- Carries the front bearing of a hollow drive shaft deep inside a robot's wrist, just behind a pair of bevel gears.
- Datum: the rear face of the wrist's neck; distances run forward.
- The neck has a 70 mm bore, 78 deep. Beyond it is an oil-filled room of 76 mm diameter.
- Bearing 30 x 55 x 13 mm, its rear face at 141. The shaft behind it is 32 mm thick.
- A ring is bolted against the neck's rear face. It has a recess of 80 mm, 6 deep, and a 50 mm hole.
- The gears load the bearing with about 3.1 kN across the shaft.
- Mass in the wrist costs payload.
- The part must come out to the rear with the shaft. 400 a year.

The bearing sits 63 mm beyond the end of the neck's bore, so the part is a sleeve that reaches forward from it. I turn it from 6061-T6 bar: every surface is round, and the load is small.

A body of 70 mm fits the bore over 70 mm. From there a nose of 65 mm runs on to 154, with 5.5 mm of room round it. The bore of 49 mm clears the shaft and leaves a shoulder for the bearing in its 55 mm seat. With 3.1 kN at 77 mm from the fit, the nose carries 13 MPa and gives by about 0.01 mm, which the gears can bear.

The fit itself has to be close. With 0.08 mm of play in the bore, as a large turned pilot often has, the sleeve could lean, and the bearing would then sit 0.04 + 0.08 x 77 / 70 = 0.13 mm off centre, on the other side whenever the torque reverses. So I turn the body to 70 j6 for the H7 bore. That leaves at most 0.037 mm of play and 0.06 mm at the bearing, as a rule 0.02 mm, and the sleeve still goes in and out by hand or with light taps.

At the rear a flange of 80 x 5.95 mm lies in the ring's recess. Bolting the ring on traps it, so the sleeve needs no screws, and it draws out backward once the ring is off. A flange meant to be as thick as the recess is deep could come out thicker, and would then hold the ring off the neck: so it is turned to 5.95 mm, within 0.02 mm either way. The gears push the sleeve back against the ring, which takes up the gap.

CAD program (build123d, mm):

```python
"""Bearing cartridge. z points forward; the neck's rear face lies at z = 229."""

import math
from collections import namedtuple
from build123d import *

ARM_LENGTH = 1200
LEAD_IN = 0.5
SLIP = 0.04
SMALL_SEAT = 0.01
BACKLASH = 0.05  # off each spur gear; this part has none
SHIM = 1
TURNED_PLAY = 0.08  # of the flange across the ring's recess, where it has SLIP more
SPLINE_MODULE = 0.5
SPLINE_RUN_OUT = 5.5
PITCH = {3: 0.5, 4: 0.7, 5: 0.8, 6: 1, 8: 1.25, 10: 1.5, 12: 1.75, 16: 2, 18: 2.5, 20: 2.5, 24: 3}


def facing(way, level, u=0, v=0):
    """The plane at that level whose normal points that way; (u, v) are the other two coordinates of its origin, in the order x, y, z."""
    k, origin = "XYZ".index(way[1]), [u, v]
    origin[k:k] = [level]
    normal = [(i == k) * (1 if way[0] == "+" else -1) for i in range(3)]
    return Plane(tuple(origin), x_dir=(0, 1, 0) if k == 0 else (1, 0, 0), z_dir=tuple(normal))


def at(way, level, u=0, v=0):
    return facing(way, level, u, v).location


def polar(radius, angle, centre=(0, 0)):
    return centre[0] + radius * math.cos(math.radians(angle)), centre[1] + radius * math.sin(math.radians(angle))


def outline(axis, level, corners, radius=0):
    """A closed wire across an axis: a polygon with round corners, or with radius None a spline through the points."""
    points = [facing("+" + axis, level, *corner).origin for corner in corners]
    if radius is None:
        return Wire([Edge.make_spline(points, periodic=True, parameters=list(range(len(points) + 1)))])
    if not radius:
        return Wire.make_polygon(points)
    arcs = []
    radii = radius if isinstance(radius, list) else [radius] * len(points)
    for a, b, c, radius in zip(points[-1:] + points[:-1], points, points[1:] + points[:1], radii):
        back, ahead = (a - b).normalized(), (c - b).normalized()
        half = math.acos(back.dot(ahead)) / 2
        leg, crown = radius / math.tan(half), radius / math.sin(half) - radius
        arcs.append((b + back * leg, b + (back + ahead).normalized() * crown, b + ahead * leg))
    return Wire([edge for arc, after in zip(arcs, arcs[1:] + arcs[:1])
                 for edge in (Edge.make_three_point_arc(*arc), Edge.make_line(arc[2], after[0]))])


def prism(axis, start, end, corners, radius=0):
    return Solid.extrude(Face(outline(axis, start, corners, radius)), facing("+" + axis, 0).z_dir * (end - start))


def half_section(profile, radius=0):
    """The sketch of a round piece from (r, z) corners; radius rounds those off the axis."""
    with BuildSketch(Plane.XZ) as half:
        Polygon(*profile, align=None)
        if radius:
            fillet([v for v in half.vertices() if v.X > 0.01], radius)
    return half.sketch


def revolved(place, profile, radius=0):
    return place * Solid.revolve(half_section(profile, radius).face(), 360, Axis.Z)


def rod(place, diameter, length):
    return place * Solid.make_cylinder(diameter / 2, length)


def stepped(start, outside, inside=None, edge=LEAD_IN):
    """(r, z) corners of a turned piece from its steps (diameter, up to z), with the outer corners chamfered."""
    def side(steps):
        return [(d / 2, z) for (d, to), since in zip(steps, [start, *(to for _, to in steps)]) for z in (since, to)]

    corners, profile = side(outside) + side(inside or [(0, outside[-1][1])])[::-1], []
    for a, b, c in zip(corners[-1:] + corners[:-1], corners, corners[1:] + corners[:1]):
        back, ahead = Vector(*a) - Vector(*b), Vector(*c) - Vector(*b)
        if edge and b[0] and ahead.cross(back).Z > 0 and min(back.length, ahead.length) > 1.5 * edge:
            profile += [(b[0] + v.X * edge / v.length, b[1] + v.Y * edge / v.length) for v in (back, ahead)]
        else:
            profile.append(b)
    return profile


def sleeve(outer, bore, start, end, edge=LEAD_IN):
    return stepped(start, [(outer, end)], [(bore, end)], edge)


def tooth_angle(module, teeth, radius, backlash=BACKLASH):
    """Half the angle that an involute tooth of 20 degrees covers at a radius."""
    base, pressure = module * teeth / 2 * math.cos(math.radians(20)), math.radians(20)
    roll = math.acos(min(base / radius, 1))
    return math.degrees((math.pi * module / 2 - backlash) / (module * teeth) + math.tan(pressure) - pressure - math.tan(roll) + roll)


def spline_teeth(d):
    return round(d / SPLINE_MODULE) - 2


def spline_outline(d, play=0, tips=0.1):
    """The corners of a spline with a tooth on +x; play: how much thicker its teeth are than the shaft's; tips."""
    teeth, pitch = spline_teeth(d), d / 2 - SPLINE_MODULE
    flank = [(r, tooth_angle(SPLINE_MODULE, teeth, r, -play)) for r in (pitch - 1.25 * SPLINE_MODULE, pitch, (d + tips) / 2)]
    return [polar(r, 360 * k / teeth + side * angle) for k in range(teeth) for side in (-1, 1) for r, angle in flank[::-side]]


def run_outs(profile, splines):
    """The grooves (root diameter, from, to) in which the hob runs out, wherever a spline ends short of its shaft's end."""
    ends = (min(z for _, z in profile), max(z for _, z in profile))
    return [(d - 4.6 * SPLINE_MODULE, *sorted((z, z + way * SPLINE_RUN_OUT))) for d, start, end in splines for z, way in ((start, -1), (end, 1)) if z not in ends]


def grooves(*rings):
    """Cuts outside grooves (root diameter, from, to) into the part that is being built."""
    add([revolved(Pos(), sleeve(root + 12, root, start, end, 0)) for root, start, end in rings], mode=Mode.SUBTRACT)


def cut_splines(profile, splines):
    """Cuts splines into the shaft that is being built."""
    grooves(*run_outs(profile, splines))
    for d, start, end in splines:
        gaps = Face(Wire.make_circle(d / 2 + 1, Plane.XY.offset(start - 1)), [outline("Z", start - 1, spline_outline(d))])
        add(Solid.extrude(gaps, (0, 0, end - start + 2)), mode=Mode.SUBTRACT)


def mouths(cut, lift=0):
    """The place of each hole of a feature, with z out of the metal."""
    return [(at(cut.way, cut.level, *spot) if isinstance(cut.way, str) else cut.way) * Pos(0, 0, lift) for spot in cut.spots]


def cutters(cut):
    """What one feature takes away. Kinds: face and spot (down to the level, from depth above it), pocket, seat (a bore that fits),
    groove (in a bore), drill, ream, sink (flat-bottomed), tap (blind) and nut (tapped through)."""
    if isinstance(cut.size, tuple):
        end = cut.level + cut.depth * (1 if cut.way[0] == "+" else -1) * (1 if cut.kind == "face" else -1)
        return [prism(cut.way[1], cut.level, end, [(u + du, v + dv) for u, v in cut.size[0]], cut.size[1]) for du, dv in cut.spots]
    if cut.kind in ("face", "spot"):
        return [rod(place, cut.size, cut.depth) for place in mouths(cut)]
    r, deep, point = cut.size / 2, -cut.depth, math.tan(math.radians(31 if cut.name == "mastering notch" else 20))
    profile = [(r, 0), (r, deep), (0, deep - r * point * (cut.kind == "drill"))]
    if cut.kind == "seat":
        profile = [(r + LEAD_IN, 0), (r, -LEAD_IN), (r, deep), (0, deep)]
    if cut.kind in ("tap", "ream"):
        pitch = cut.pitch or PITCH.get(cut.size)
        core, floor = (r - pitch / 2, deep - 2 * pitch) if cut.kind == "tap" else (r - 0.1, deep - 1)
        profile = [(r, 0), (r, deep), (core, deep), (core, floor), (0, floor - core * point)]
    tool = Solid.revolve(Face(Wire.make_polygon([(x, 0, z) for x, z in [(0, 0), *profile]])), 360, Axis.Z)
    return [place * tool for place in mouths(cut)]


def machine(cuts):
    """Takes the features out of the part that is being built."""
    if cuts:
        add([tool for cut in cuts for tool in cutters(cut)], mode=Mode.SUBTRACT)


ARM_FRONT = 764
NECK_REAR = -207
CARTRIDGE_D = 70  # the body is turned to j6, for the neck's bore, which is H7
FLANGE_T = 5.95  # within 0.02 either way; the ring's recess is 6 deep
Mitre = namedtuple("Mitre", "teeth width bore hub front back")
A5_MITRE = Mitre(32, 9, 30, 37, 30, 52)
WRIST_CENTRE = ARM_LENGTH - ARM_FRONT
TUBE_BEARING = WRIST_CENTRE - A5_MITRE.back - SHIM - 13
NECK_FACE = WRIST_CENTRE + NECK_REAR
CARTRIDGE = stepped(NECK_FACE - FLANGE_T, [(80 - SLIP - TURNED_PLAY, NECK_FACE), (CARTRIDGE_D, NECK_FACE + 70), (65, TUBE_BEARING + 13)],
                    [(49, TUBE_BEARING), (55 - SMALL_SEAT, TUBE_BEARING + 13)])
profile = CARTRIDGE
cuts = ()
splines = ()

with BuildPart() as piece:
    revolve(half_section(profile), Axis.Z)
    if splines:
        cut_splines(profile, splines)
    machine(cuts)

result = piece.part
```
